A transfer switch breaks 63 A at 220 V a few times a day, and in each of its two poles a facing pair of these side pieces, with inner faces 9 mm apart, holds the steel arc plates and keeps the arc of one source away from the plates of the other. Measured from the mid-line between the sources, the 1 mm plates stand at 3.3, 6 and 8.7 mm each way; their tabs are 1.2 mm long, 3.6 mm high at the root and 4 mm over a barb, centred 26.5 mm above the blade's shaft, and the blade's tips sweep a radius of 24.1 mm about that shaft. Each piece drops into a case pocket of 21 x 9.2 mm, centred on the tabs, with 1.3 mm of depth behind its inner face, and we need 400,000 a year.

The piece has to hold six plates, insulate, and divide the chute in two. I mould it in flame-retardant, glass-filled PBT, which insulates and stays stiff in a thin plate.

The plate is 20.8 x 9 x 1.2 mm, so it drops into its pocket and the 1.2 mm tabs end flush. Six slots of 1.15 x 3.8 mm go right through. The 4 mm barbs bite by 0.2 mm, so the chute stays together while it is handled.

A barrier 1.1 mm thick at its root stands on the inner face, just off the mid-line. The facing piece is the same moulding turned round, so the two barriers lie side by side, 0.3 mm apart, and one mould serves both. Each barrier is 8.9 mm long and stops 0.1 mm short of the opposite piece, where the other barrier's root covers the slit. Its foot is 24.6 mm above the shaft, which clears the sweeping tips by 0.5 mm.

The part in FreeCAD (millimetres):

```python
"""Cheek. Each of a pair carries a barrier; the two lie side by side, and part the chute of source I from that of source II.

The origin is on the inner face, on the mid-line between the sources and 26.5 mm above the blade's shaft; y points up, away
from the shaft, and the barrier points to -z, toward the facing piece."""

import math

import FreeCAD as App
import Part
from FreeCAD import Vector

DRAFT = 0.5
CHUTE_V, CHUTE_H, CHUTE_L, CHUTE_W, CHEEK_T, BARRIER_FOOT = 26.5, 9, 20.8, 9, 1.2, 24.6
SPLITTER_T = 1
SPLITTER_TAB = 4
SPLITTER_PLACES = [way * u for way in (1, -1) for u in (3.3, 6, 8.7)]  # three for each source


def pad(u0, u1, v0, v1, depth, draft=DRAFT):
    """A rectangular rib from level 0 down to a depth, narrowing by the draft on the way."""
    d = depth * math.tan(math.radians(draft))
    # a wedge narrows along y: turn that way down
    rib = Part.makeWedge(u0, 0, v0, v0 + d, u0 + d, u1, depth, v1, v1 - d, u1 - d)
    return rib.rotated(Vector(0, 0, 0), Vector(1, 0, 0), -90)


cheek = Part.makeBox(CHUTE_L, CHUTE_H, CHEEK_T, Vector(-CHUTE_L / 2, -CHUTE_H / 2, 0))
cheek = cheek.makeFillet(0.8, [e for e in cheek.Edges if e.BoundBox.ZLength > CHEEK_T / 2])

slot_u, slot_v = SPLITTER_T + 0.15, SPLITTER_TAB - 0.2
cheek = cheek.cut([
    Part.makeBox(slot_u, slot_v, CHEEK_T + 2, Vector(u - slot_u / 2, -slot_v / 2, -1))
    for u in SPLITTER_PLACES
])

barrier = pad(0.1, 1.2, BARRIER_FOOT - CHUTE_V, CHUTE_H / 2 - 0.1, CHUTE_W - 0.1)

result = cheek.fuse(barrier).removeSplitter()
Part.show(result)
```
